The stator of a flat brushless motor is a 6 mm stack, bonded into a 42 mm aluminium bore round a ten-pole magnet ring of 25.4 mm that turns at 6,000 rpm. Each sheet of the stack makes room for twelve coils, one a tooth, each 1.3 mm thick and 3.6 mm long on the radius, over 0.2 mm slot paper, and wound in place by a needle. Two pins of 1.5 mm set its angle: a radial one at 180° that reaches in to 20 mm from the axis, and an axial one at 90°, 20.2 mm from the axis. Twelve sheets go into a motor, so 36,000 are needed a year.

Five pole pairs at 100 turns a second change the field at 500 Hz, so the iron has to be thin sheet. M400-50A, 0.5 mm thick, is stamped; 36,000 equal pieces a year justify the die.

The bore is 26 mm, which leaves a 0.3 mm air gap. It is cut at the same station as the outside, so that the gap is even. The outside is 41.94 mm and leaves 0.03 mm a side for the adhesive.

The teeth are 3 mm wide and the slots end at 37 mm. About 1.6 mm stays free between neighbouring coils at their inner ends, and the needle enters through a 2 mm mouth.

Two keyways, 1.6 mm wide, take the pins. Both lie behind the middle of a tooth, where the flux parts to either side, so a cut 1.6 mm deep into the back ring costs little there.

The model, in build123d:

```python
"""Stator lamination."""

import math
from build123d import *

BOND = 0.06  # play of a bonded seat, taken off the shaft
STATOR_D = 42
SLOTS = 12
LAMINATION_T = 0.5
STATOR_BORE_D, SHOE_D, SLOT_D, TOOTH_W, SLOT_MOUTH, SLOT_R = 26, 28, 37, 3, 2, 0.4
KEY_R = 20.2
KEYWAY_W = 1.6
STATOR_KEY_ANGLE = 180
BASE_KEY_ANGLE = 90


def polar(radius, angle):
    return radius * math.cos(math.radians(angle)), radius * math.sin(math.radians(angle))


def star_outline(outside_d):
    """Back ring, teeth and their shoes."""
    with BuildSketch() as star:
        Circle(SHOE_D / 2)
        with PolarLocations(SHOE_D / 2, SLOTS, 180 / SLOTS):
            Rectangle(SHOE_D - STATOR_BORE_D + 2, SLOT_MOUTH, mode=Mode.SUBTRACT)
        with PolarLocations((SHOE_D + SLOT_D) / 4, SLOTS):
            Rectangle((SLOT_D - SHOE_D) / 2 + 0.8, TOOTH_W)
        with BuildSketch() as back:
            Circle(outside_d / 2)
            Circle(SLOT_D / 2, mode=Mode.SUBTRACT)
        Circle(STATOR_BORE_D / 2, mode=Mode.SUBTRACT)
        fillet([v for v in star.vertices() if abs(math.hypot(v.X, v.Y) - SLOT_D / 2) < 0.01 and abs(v.Y) > 0.01], SLOT_R)
    return star.sketch


with BuildPart() as lamination:
    extrude(star_outline(STATOR_D - BOND), amount=LAMINATION_T)
    with BuildSketch():
        for angle in (STATOR_KEY_ANGLE, BASE_KEY_ANGLE):
            SlotCenterPoint(polar(STATOR_D / 2, angle), polar(KEY_R, angle), KEYWAY_W)
    extrude(amount=LAMINATION_T, mode=Mode.SUBTRACT)

result = lamination.part
```
